A battery-powered display on an exercise machine has three push buttons. This part lies between the circuit board and the case, and passes the finger's push to three switches.

Datum: the board's top face, at the middle switch.
- Switches: 5 mm high, small enough for an 11 mm circle, in a row at 37 mm pitch.
- Case: its outside is 7.9 mm above the board and its inside 6 mm. Over each switch it has a 19.8 mm round hole.
- Two ribs inside the case run along the row, 13.5 mm either side of it. They are 1.4 mm thick and end 1.1 mm above the board.
- Screw bosses, 5.6 mm across, stand 15 mm to one side of the row, 54 mm from the middle towards either end.
- Fingers may be sweaty. Buttons must return by themselves and must not rattle.
- 20,000 a year.

Three loose buttons would need springs and could rattle, so I press all three in one silicone sheet. It is soft enough to be its own spring, and sweat doesn't harm it.

The sheet is 100 x 30 mm and 1.2 mm thick. The case's ribs end at 1.1 mm, so they pinch it by 0.1 mm and hold it without screws or glue. Its 6 mm corners clear the screw bosses.

Each key is 19 mm across, which leaves 0.4 mm all round in the case's hole, and it stands 2.5 mm proud of the case. It hangs on a thin cone, 0.7 to 0.8 mm thick, that flexes when pressed and lifts the key again.

Under the key an 11 mm well makes room for the switch. Its ceiling is 5.3 mm above the board, 0.3 mm over the switch, so a key at rest never presses it, yet a short push reaches it.

With a plain underside, the sheet lies flat on the board and shuts the wells' air in, which stiffens the push, and after some has leaked out, suction can keep the key from rising. So the underside has a groove 2 mm wide and 0.3 mm deep along the middle of the row, through all three wells and out at both ends; there it passes between the ribs, which would otherwise press on it.

CAD program (CadQuery, mm):

```python
"""Keypad."""

import cadquery as cq

meter_face = 31
key_d = 19
key_ys = (-37, 0, 37)
switch_h = 5
board_z = 21
board_t = 1.6
vent_w, vent_deep = 2, 0.3


def turned(*profile, at=(0, 0)):
    """Revolves a profile of (r, z) about an upright axis."""
    return cq.Workplane("XZ", origin=(*at, 0)).polyline(profile).close().revolve(360, (0, 0), (0, 1))


board_top = board_z + board_t

# silicone: each key stands on a thin cone, over a tact switch on the board
result = (
    cq.Workplane("XY")
    .rect(key_d + 11, 2 * key_ys[-1] + key_d + 7)
    .extrude(1.2)
    .edges("|Z")
    .fillet(6)
)
r, top = key_d / 2, meter_face + 2 - board_top
for y in key_ys:
    key = turned((0, 0), (r + 2, 0), (r + 2, 1.2), (r, 3), (r - 0.2, top - 1), (r - 1.2, top), (0, top), at=(0, y))
    hollow = turned((0, 0), (r + 1.2, 0), (r + 1.2, 1), (r - 1, 2.8), (5.5, 2.8), (5.3, switch_h + 0.3), (0, switch_h + 0.3), at=(0, y))
    result = result.union(key).cut(hollow)

# a groove in the underside lets air in and out of the wells; it runs out at both ends
result = result.cut(cq.Workplane("XY").box(vent_w, 2 * key_ys[-1] + key_d + 9, 2 * vent_deep))
```
